A cover is wanted over the electronics of a low robot, under its load deck; 500 a year, dry halls with card dust. x forward, y left from the middle, z from the floor.

- Sits over side covers with their top at z = 215, outline 760 x 500, corners R55.
- Rests on eight M4 standoffs, tops at z = 225, at (±170, ±230) and (±360, ±140).
- Electronics and cables rise to z = 271, out to x = ±250 on the centreline and y = ±115 at the middle.
- Deck rails pass above at z = 283.
- Scanners, 60 square, at (±322, 0) look out between z = 239 and 262 over 270 degrees; their blind quarter faces the middle. Nothing may enter their view.
- Posts, 25 diameter, pass at (±170, ±104).
- End panels, 244 wide and 20 deep, rise past the lid.
- Mast cables leave at x = 232, warm air at x = -232, through 35 mm holes.

The scanners decide the shape. The rim stays low, at z = 228, 11 mm under their view. Only the middle rises, to z = 280, which clears the cables and leaves 3 mm below the rails.

The raised part is 552 x 300 with corners cut at 45 degrees along |x| + |y| = 310. The edge of each blind quarter runs along 322, so the hump stays 8.5 mm inside it.

A shallow shell of 752 x 492 with nothing moulded inside suits vacuum forming. I use 3 mm ABS, with 5 degrees of draft and rounded edges so that the sheet draws evenly and releases.

All openings are routed afterwards: 63 mm squares for the scanners, 27 mm holes for the posts, the two 35 mm holes and a notch at each end panel.

The M4 holes are 5.5 mm. At 386 mm from the middle ABS moves about 0.7 mm over 20 K, and the holes allow 0.75.

The part in FreeCAD (millimetres):

```python
"""Base lid."""

import math
import FreeCAD as App
import Part
from FreeCAD import Vector

LENGTH, WIDTH, CORNER = 760, 500, 55
SKIRT_TOP = 215
PANEL_HALF = 122
PANEL_DEEP = 20
LID_INSET, LID_LOW, LID_TOP, LID_WALL, LID_DRAFT, LID_EDGE = 4, SKIRT_TOP + 0.5, 228, 3, 5, 8
COVER_HOLE = 5.5  # for M4, so that the plastic can grow
HUMP_TOP, HUMP_X, HUMP_Y, HUMP_SLANT = 280, 276, 150, 310  # the lid's raised middle, inside the scanners' blind quarters
HUMP_CORNER = 30
POST_X = 170
POST_Y = 104
POST_D = 25
SKIRT_SCREWS = [(170, 230), (-170, 230), (360, 140), (-360, 140)]
LID_SCREWS = [(x, s * y) for s in (1, -1) for x, y in SKIRT_SCREWS]
SCANNER_X = 322
SCANNER_W = 60
RISER_X = 232
RISER_D = 35


def rectangle(length, width, x=0):
    """The corners of a rectangle, counterclockwise."""
    a, b = length / 2, width / 2
    return [(x + a, b), (x - a, b), (x - a, -b), (x + a, -b)]


def rounded(centres, radius, z=0):
    """A closed outline with an arc around each of the centres, which run counterclockwise."""
    arcs = []
    for i, (x, y) in enumerate(centres):
        x0, y0 = centres[i - 1]
        x1, y1 = centres[(i + 1) % len(centres)]
        start = math.degrees(math.atan2(x0 - x, y - y0))
        end = math.degrees(math.atan2(x - x1, y1 - y))
        arcs.append(Part.makeCircle(radius, Vector(x, y, z), Vector(0, 0, 1), start, start + (end - start) % 360))
    edges = []
    for i, arc in enumerate(arcs):
        following = arcs[(i + 1) % len(arcs)]
        edges.append(arc)
        edges.append(Part.makeLine(arc.valueAt(arc.LastParameter), following.valueAt(following.FirstParameter)))
    return Part.Wire(edges)


def drafted(centres, radius, z0, z1, draft, edge):
    """A rounded block that narrows by its draft from z0 to z1, where its edge is rounded."""
    narrowed = radius - (z1 - z0) * math.tan(math.radians(draft))
    block = Part.makeLoft([rounded(centres, radius, z0), rounded(centres, narrowed, z1)], True, True)
    return block.makeFillet(edge, [e for e in block.Edges if e.CenterOfMass.z > z1 - 0.001])


def lid_body(wall):
    """The base lid as a solid; with a wall, the room under it."""
    # the centres of the hump's corner arcs are the same for every wall
    slant = HUMP_SLANT - HUMP_CORNER * math.sqrt(2)
    x, y = HUMP_X - HUMP_CORNER, HUMP_Y - HUMP_CORNER
    centres = [(x, slant - x), (slant - y, y), (y - slant, y), (-x, slant - x), (-x, x - slant), (y - slant, -y), (slant - y, -y), (x, x - slant)]
    low = LID_TOP - wall
    hump = drafted(centres, HUMP_CORNER - wall, low, HUMP_TOP - wall, LID_DRAFT, LID_EDGE - wall)
    inset = LID_INSET + wall
    base = drafted(rectangle(LENGTH - 2 * CORNER, WIDTH - 2 * CORNER), CORNER - inset, LID_LOW, low, LID_DRAFT, LID_EDGE - wall)
    body = base.fuse(hump).removeSplitter()
    foot = []
    for e in body.Edges:
        c = e.CenterOfMass
        if abs(c.z - low) < 0.001 and abs(c.x) < HUMP_X + 1 and abs(c.y) < HUMP_Y + 1:
            foot.append(e)
    return body.makeFillet(3 + wall, foot)


def lid_openings():
    """What is routed out of the lid's low rim, and out of its raised middle."""
    up = Vector(0, 0, HUMP_TOP)
    low, high = [], []
    for s in (1, -1):
        panel = rectangle(40 - 2 * 4, 2 * PANEL_HALF + 4 - 2 * 4, s * (LENGTH / 2 - PANEL_DEEP - 1 + 20))  # room for the panels
        low.append(Part.Face(rounded(panel, 4)).extrude(up))
        scanner = rectangle(SCANNER_W + 3 - 2 * 7, SCANNER_W + 3 - 2 * 7, s * SCANNER_X)
        low.append(Part.Face(rounded(scanner, 7)).extrude(up))
        for t in (1, -1):
            high.append(Part.makeCylinder(POST_D / 2 + 1, HUMP_TOP, Vector(s * POST_X, t * POST_Y, 0)))
        high.append(Part.makeCylinder(RISER_D / 2, HUMP_TOP, Vector(s * RISER_X, 0, 0)))
    return low, high


lid = lid_body(0).cut(lid_body(LID_WALL))
for openings in lid_openings():
    lid = lid.cut(openings)
lid = lid.cut([Part.makeCylinder(COVER_HOLE / 2, HUMP_TOP, Vector(x, y, 0)) for x, y in LID_SCREWS])

result = lid.removeSplitter()
Part.show(result)
```
